A robot hand has two fingers on sliding carriages. This plate closes one end of its frame and supports the slides. The frame is 32 mm wide. Heights are from the frame's mounting face, sideways sizes from its centre line.

The plate bears on a lug 13 mm high, with M3 threads at ±10, height 9, and 3 mm dowels at ±12.5, height 3.2. Two 6 mm guide rods end in it at ±10, height 46, reaching 6 mm past the lug's face. The spindle, 6 mm thick, runs at height 38 in a ball bearing 9 mm across and 4 mm wide, on a 4 mm journal. A 4.2 mm cable passes through on the centre line at height 20.

At full opening a carriage pushes the inner face outward with up to 140 N, at about height 42. The rods must stay parallel, or the fingers bind. Make 2,000 a year.

Alignment matters more here than strength. The plate is milled from aluminium 6061-T6 flat bar, 32 x 53 x 6 mm, with all holes made from the outer face in one set-up. Rod seats, bearing seat and dowel hole then share one datum.

One dowel has a reamed hole. The other has a slot 3 mm wide and 3.6 mm long that points at the first, so it only stops rotation and a small error in spacing does not force the plate.

The bearing seat is 4 mm deep. Behind it a 7.5 mm hole lets the spindle through and leaves a shoulder for the bearing's outer ring.

The cable gets a 14 mm hole. The most stressed section lies at the two screws. With the carriage against the plate, the moment there is 140 x (42 - 9) = 4,620 Nmm. On 25.2 x 6²/6 = 151 mm³ that gives 31 MPa, far below the alloy's yield.

The part in build123d (millimetres):

```python
"""Hand end plate. The frame's mounting face is at Z = 8, so Z is the brief's height plus 8; the plate's outer face is at Y = -76."""

import math
from types import SimpleNamespace
from typing import NamedTuple
from build123d import *

REAMER_SPARE = 0.5                  # a blind hole is drilled this much deeper than it is reamed
PITCH = {2: 0.4, 2.5: 0.45, 3: 0.5, 4: 0.7, 5: 0.8, 6: 1, 8: 1, 12: 1, 20: 1}
CLEARANCE = {2: 2.4, 2.5: 2.9, 3: 3.4, 4: 4.5, 5: 5.5, 6: 6.6, 8: 9}
SUNK_HEAD = 2.24                    # ISO 10642: head over thread


def tan(a):
    return math.tan(math.radians(a))


def outline(points):
    """Closed outline for the current sketch. A third number rounds that corner; a list of points is a smooth curve from the point before it."""
    with BuildLine() as line:
        here = points[0][:2]
        for step in [*points[1:], points[0]]:
            to = step[-1] if isinstance(step, list) else step[:2]
            if isinstance(step, list):
                Spline(here, *step)
            elif math.dist(here, to) > 1e-6:
                Line(here, to)
            here = to
    face = Face(line.wire())
    for x, y, r in (p for p in points if not isinstance(p, list) and len(p) == 3):
        face = face.fillet_2d(r, [face.vertices().sort_by_distance((x, y, 0))[0]])
    return face if face.normal_at().Z > 0 else -face


def turned(points, plane=Plane.XY):
    """A body turned about the plane's normal from an outline of (radius, height)."""
    with BuildPart() as body:
        with BuildSketch(Plane(plane.origin, plane.x_dir, -plane.y_dir)):
            add(outline(points))
        revolve(axis=Axis(plane.origin, plane.z_dir))
    return body.part


class Bore(NamedTuple):
    """A drilled, reamed or tapped hole, or the seat of a head or a sleeve, from at along a direction. sink: the countersink's diameter; well: how far that goes on outward, above at."""
    at: tuple
    along: tuple
    d: float
    depth: float
    kind: str = "drill"
    blind: bool = False
    sink: float = 0
    well: float = 0


def clear_holes(places, along, m, depth, sunk=False, well=0):
    return [Bore(tuple(at), tuple(along), CLEARANCE[m], depth, sink=round(SUNK_HEAD * m, 2) * sunk, well=well) for at in places]


def bore_body(hole):
    r, out = hole.d / 2, 0.6 if abs(hole.along[2]) < 0.999 else 0
    flare = min(hole.well, 0.5)
    mouth = [(hole.sink / 2 + flare, -hole.well), (hole.sink / 2 + flare, -flare), (r, hole.sink / 2 - r)] if hole.sink else [(r, -out)]
    less, spare = (PITCH[hole.d], 3 * PITCH[hole.d]) if hole.kind == "tap" else (0.2, REAMER_SPARE)
    core, deeper = (hole.d - less) / 2, hole.depth + spare
    floor = [(core, hole.depth), (core, deeper), (0, deeper + core * tan(31))] if hole.blind else [(0, hole.depth + core * tan(31) * (hole.kind == "sleeve"))]
    return turned([(0, mouth[0][1]), *mouth, (r, hole.depth), *floor], Plane(hole.at, z_dir=hole.along))


def drill(holes):
    """Cuts the holes in the current part."""
    add([bore_body(hole) for hole in holes], mode=Mode.SUBTRACT)


ADAPTER_T = 8
FRAME = SimpleNamespace(half=16, plate=14, inside=70, outside=76, bottom=61, rib_y=22, rib_t=7, rib_end=34, screws=9, lug=(6, 21))
DOWEL_SLOT = SimpleNamespace(length=3.6, width=3)       # the end plate's second dowel only keeps it from turning
SPINDLE = SimpleNamespace(z=46, d=6, lead=2, journal=4, bearing=(4, 9, 4), nut=10, nut_length=16, end=84)
GUIDE = SimpleNamespace(x=10, z=54, d=6, bush=8, rod=5.98, bore=6.04)       # the rod is f7; the bush is E10 once it is pressed in


def end_wall_holes(side):
    """Seats of the guide rods and of the spindle's bearing."""
    y, way, t = side * FRAME.outside, (0, -side, 0), FRAME.outside - FRAME.inside
    return [*(Bore((x, y, GUIDE.z), way, GUIDE.d, t, "ream") for x in (GUIDE.x, -GUIDE.x)), Bore((0, y, SPINDLE.z), way, SPINDLE.d + 1.5, t), Bore((0, y, SPINDLE.z), way, *SPINDLE.bearing[1:], "bore")]


def end_plate_screws(y):
    return [(x, y, FRAME.lug[1] - 4) for x in (GUIDE.x, -GUIDE.x)]


def end_plate_dowels(y):
    return [(side * (FRAME.half - 3.5), y, ADAPTER_T + 3.2) for side in (1, -1)]


def end_plate_holes():
    y, way, t = -FRAME.outside, (0, 1, 0), FRAME.outside - FRAME.inside
    return end_wall_holes(-1) + clear_holes(end_plate_screws(y), way, 3, t) + [Bore((0, y, 28), way, 14, t), Bore(end_plate_dowels(y)[0], way, 3, t, "ream")]


def dowel_slot():
    """On the end plate's outer face; it points at the first dowel."""
    with BuildSketch(Plane(end_plate_dowels(-FRAME.outside)[1], (1, 0, 0), (0, 1, 0))) as slot:
        SlotOverall(DOWEL_SLOT.length, DOWEL_SLOT.width)
    return slot.sketch.face()


f = FRAME
with BuildPart() as plate:
    with Locations((0, -f.outside, ADAPTER_T)):
        Box(2 * f.half, f.outside - f.inside, f.bottom - ADAPTER_T, align=(Align.CENTER, Align.MIN, Align.MIN))
    extrude(dowel_slot(), f.outside - f.inside, mode=Mode.SUBTRACT)
    drill(end_plate_holes())

result = plate.part
```
